Inside the hollow left arm of a robot waitress runs the member that holds up her trays, and 300 are built a year. With the shoulder as datum, a clamp grips it in an 18.1 mm bore that runs level toward the body from 130 to 181 mm, where an M6 cross bolt at 155 must allow 2 degrees of turn each way for levelling; the upper arm leans forward 15 degrees, and the level forearm lies 257 mm below, with two upright 10 mm steel posts to be welded in 255 and 318 mm forward. Trays and food weigh 71 N on this arm, 311 mm ahead of the shoulder, and the plastic shells leave 22 mm across for it.

One bent tube covers the whole way from clamp to hand without a joint. The bore fixes the outside at 18 mm, and 2.5 mm of wall in S355 carries the load. The moment is 71 N x 0.311 m = 22 N m, which gives 53 MPa as bending in the upper arm and 26 MPa as twist in the level stub. At the clamp the stub also bends by 71 N x 0.13 m = 9 N m, or 22 MPa.

There are two bends, 90 degrees at the shoulder and 75 at the elbow. Both have a 36 mm radius, twice the diameter, so one tool makes them.

The stub is 167 mm long and leaves 12 mm beyond the cross bolt. That hole is 6.6 mm: 0.3 mm of play at a radius of 9 mm is the 2 degrees that levelling needs. The clamp then holds the moment, and the bolt only keeps the arm in.

The posts pass through both walls in 10.1 mm holes, so they stand upright before welding. A 0.5 mm chamfer leads the end into the bore.

The model, in FreeCAD:

```python
"""Left arm core."""

import math
import FreeCAD as App
import Part
from FreeCAD import Vector

ARM_LEAN = 15
CORE_D, CORE_WALL, CORE_LEAD, CORE_R, CORE_STUB, CORE_BOLT, CORE_DROP, CORE_REACH = 18, 2.5, 0.5, 36, 167, 155, -257, -332
POST_D = 10
PALM_POSTS = (-255, -318)


def bore(place, d, reach=12):
    """The room of a hole through a thin wall."""
    return Part.makeCylinder(d / 2, 2 * reach, place - Vector(0, 0, reach))


CORE_ELBOW = Vector(0, CORE_DROP * math.tan(math.radians(ARM_LEAN)), CORE_DROP)
CORE_PATH = [Vector(-CORE_STUB, 0, 0), Vector(0, 0, 0), CORE_ELBOW, Vector(0, CORE_REACH, CORE_DROP)]  # of the left arm
CORE_HOLES = [(Vector(-CORE_BOLT, 0, 0), 6.6), *((Vector(0, y, CORE_DROP), POST_D + 0.1) for y in PALM_POSTS)]


def fillet_polyline(points, radius):
    """A wire through the points, with its corners rounded."""
    edges = []
    start = points[0]
    for before, corner, after in zip(points, points[1:], points[2:]):
        u = (before - corner).normalize()
        v = (after - corner).normalize()
        half = u.getAngle(v) / 2
        a = corner + u * (radius / math.tan(half))
        b = corner + v * (radius / math.tan(half))
        middle = corner + (u + v).normalize() * (radius / math.sin(half) - radius)
        edges += [Part.LineSegment(start, a).toShape(), Part.Arc(a, middle, b).toShape()]
        start = b
    edges.append(Part.LineSegment(start, points[-1]).toShape())
    return Part.Wire(edges)


def make_left_arm_core():
    path = fillet_polyline(CORE_PATH, CORE_R)

    def rod(radius):
        profile = Part.Wire([Part.makeCircle(radius, CORE_PATH[0], Vector(1, 0, 0))])
        return path.makePipeShell([profile], True, False)

    core = rod(CORE_D / 2).cut(rod(CORE_D / 2 - CORE_WALL))
    ends = [f for f in core.Faces if isinstance(f.Surface, Part.Plane)]
    core = core.makeChamfer(CORE_LEAD, [e for end in ends for e in end.OuterWire.Edges])
    return core.cut([bore(place, d, CORE_D) for place, d in CORE_HOLES])


result = make_left_arm_core()
Part.show(result)
```
